People pull model servos out by their leads. This piece guides the lead out through the end wall of the case and keeps it from kinking at the edge. All heights are from the lead's centre line.

- Lead: three PVC-covered cores, Ø1.35 each, lying flat side by side.
- Wall: 1.13 mm thick, with an opening 5.4 wide and 2.4 high, split between two case parts that close on the piece from above and below. The lower part, the cover, begins at -1.1; there the wall is 0.9 thick, and its outer face lies 0.28 further in.
- Behind the wall: a pocket 8.0 wide and 1.65 deep, with its floor at -1.9.
- Outside: the mounting tabs above reach 6.3 mm beyond the wall; stay within that.
- It must not pull out through the wall, should grip the lead, and should close the opening to dust.
- It is threaded onto the lead before the wires are soldered. 20,000 a year.

A soft part can seal, grip and bend with the lead, so I mould it in TPE. The case closes round it in two halves, which lets it be wider on both sides of the wall than in the opening.

Inside is a flange of 8.0 x 3.8 x 1.5 mm. It overlaps the opening by 1.3 mm at each side and 0.7 mm above and below, so a pull has to drag it through the wall. The neck is 5.4 mm wide but 2.7 mm high; closing the case squeezes it by 0.3 mm onto the cores and fills the opening. At 1.18 mm long it has 0.05 mm to spare over the wall.

Outside, a rounded collar of 6.6 x 4.0 mm covers the edges of the hole. It lies on the upper case part and stands 0.28 mm clear of the cover, where the neck alone keeps the dust out. From there a sleeve tapers from 5.8 x 3.3 to 5.3 x 2.6 mm, ending 5.5 mm from the wall, so it bends more easily toward the tip. The way through is a slot of 4.05 x 1.35 mm, the size of the three cores.

The part in CadQuery (millimetres):

```python
"""Strain relief. Along x; x = 0 is the face that lies on the case."""

import math
import cadquery as cq

LENGTH = 32.9
DRAFT = 0.5
COVER_SEAM, DECK = 1.7, 16.5  # lower and upper edge of the case's end wall, above the servo's underside; the wall leans by DRAFT between them
BAND_T = 0.1
LOW_ROOM_LENGTH = 31.1
END_PLAY = 0.05
CORE_D = 1.35
RELIEF_X = LENGTH / 2 + (DECK - COVER_SEAM) * math.tan(math.radians(DRAFT)) + BAND_T
RELIEF_COLLAR, RELIEF_ROOT, RELIEF_TIP = (6.6, 4.0), (5.8, 3.3), (5.3, 2.6)  # width, height
RELIEF_COLLAR_T, RELIEF_LENGTH = 0.75, 5.5
RELIEF_NECK, RELIEF_FLANGE, RELIEF_FLANGE_T, RELIEF_FLANGE_R = (5.4, 2.4), (8.0, 3.8), 1.5, 1.2  # the flange lies behind the wall all round
RELIEF_SQUEEZE = 0.3  # the cover presses the neck onto the lead by so much
RELIEF_NECK_LENGTH = RELIEF_X - LOW_ROOM_LENGTH / 2 + END_PLAY


def rounded_rect(width, height, radius):
    return cq.Sketch().rect(width, height).vertices().fillet(radius).reset()


def relief_bore(length):
    """The way of the three-core lead through the strain relief."""
    return (
        cq.Workplane("YZ")
        .workplane(offset=-RELIEF_NECK_LENGTH - RELIEF_FLANGE_T)
        .slot2D(3 * CORE_D, CORE_D)
        .extrude(length)
    )


collar = (
    cq.Workplane("YZ")
    .placeSketch(rounded_rect(*RELIEF_COLLAR, 0.9))
    .extrude(RELIEF_COLLAR_T)
    .faces(">X")
    .edges()
    .fillet(0.3)
)
tail = (
    cq.Workplane("YZ")
    .workplane(offset=RELIEF_COLLAR_T)
    .placeSketch(
        rounded_rect(*RELIEF_ROOT, 0.5),
        rounded_rect(*RELIEF_TIP, 0.5).moved(
            cq.Location(cq.Vector(0, 0, RELIEF_LENGTH - RELIEF_COLLAR_T))
        ),
    )
    .loft(ruled=True)
)
neck = (
    cq.Workplane("YZ")
    .placeSketch(rounded_rect(RELIEF_NECK[0], RELIEF_NECK[1] + RELIEF_SQUEEZE, 0.5))
    .extrude(-RELIEF_NECK_LENGTH)
)
flange = (
    cq.Workplane("YZ")
    .workplane(offset=-RELIEF_NECK_LENGTH)
    .placeSketch(rounded_rect(*RELIEF_FLANGE, RELIEF_FLANGE_R))
    .extrude(-RELIEF_FLANGE_T)
)

relief = (
    collar.union(tail)
    .faces(">X")
    .edges()
    .fillet(0.3)
    .union(neck)
    .union(flange)
    .cut(relief_bore(RELIEF_FLANGE_T + RELIEF_NECK_LENGTH + RELIEF_LENGTH))
)

result = relief
```
